Two thin plastic tubes, 1.6 and 2 mm outside, run along a needle arm above open acid samples and must be kept close to it near its pivot, yet free to slide lengthways as the arm moves. The arm is a round plastic bar of 8 mm; looking along it toward the needle, with the bar's centre as zero, the tubes pass below and to one side, the thin one 5 mm sideways and 5.5 mm down, the other 6.8 mm sideways and 0.5 mm down. The holder goes on over the bar's free end, stays put against a tug of about 5 N, contains no metal, and is made 300 times a year.

The job is three parallel holes in something small, light and free of metal. A disc turned from acrylic rod, 20 mm across and 8 mm long, needs no tool of its own, withstands dilute acid and can be glued to the bar. The holes are drilled in a jig.

The bar's hole is reamed to 8.03 mm, a sliding fit with room for a film of glue, which easily takes the 5 N.

The tubes lie below the bar's centre, so the hole for the bar sits 2 mm above the disc's centre. That leaves more of the disc where the tubes pass.

Both tube holes are 2.5 mm, so either tube slides freely. The wall between the bar and the nearer hole is about 1.5 mm. The rims have 1 mm chamfers.

The part in CadQuery (millimetres):

```python
"""Tube clip. The origin is the disc's centre, on the face that goes onto the bar first; the bar's centre is at y = 2.
y points up, and z along the bar toward the needle."""

import cadquery as cq

SLIP = 0.03
ARM_D = 8
CLIP_D = 20
CLIP_L = 8
CLIP_DROP = 2
CLIP_HOLES = [(-5, -3.5), (-6.8, 1.5)]
LEAD_IN = 0.4

bore_d = ARM_D + SLIP

piece = cq.Workplane("XY").circle(CLIP_D / 2).extrude(CLIP_L).edges("%CIRCLE").chamfer(1)

# Its mouth, where the mating part comes in, has a chamfer.
piece = (
    piece.faces("<Z")
    .workplane(origin=(0, CLIP_DROP, 0))
    .cskHole(bore_d, round(bore_d + 2 * LEAD_IN, 1), 90)
)

piece = piece.faces(">Z").workplane(origin=(0, 0, CLIP_L)).pushPoints(CLIP_HOLES).hole(2.5)

result = piece
```
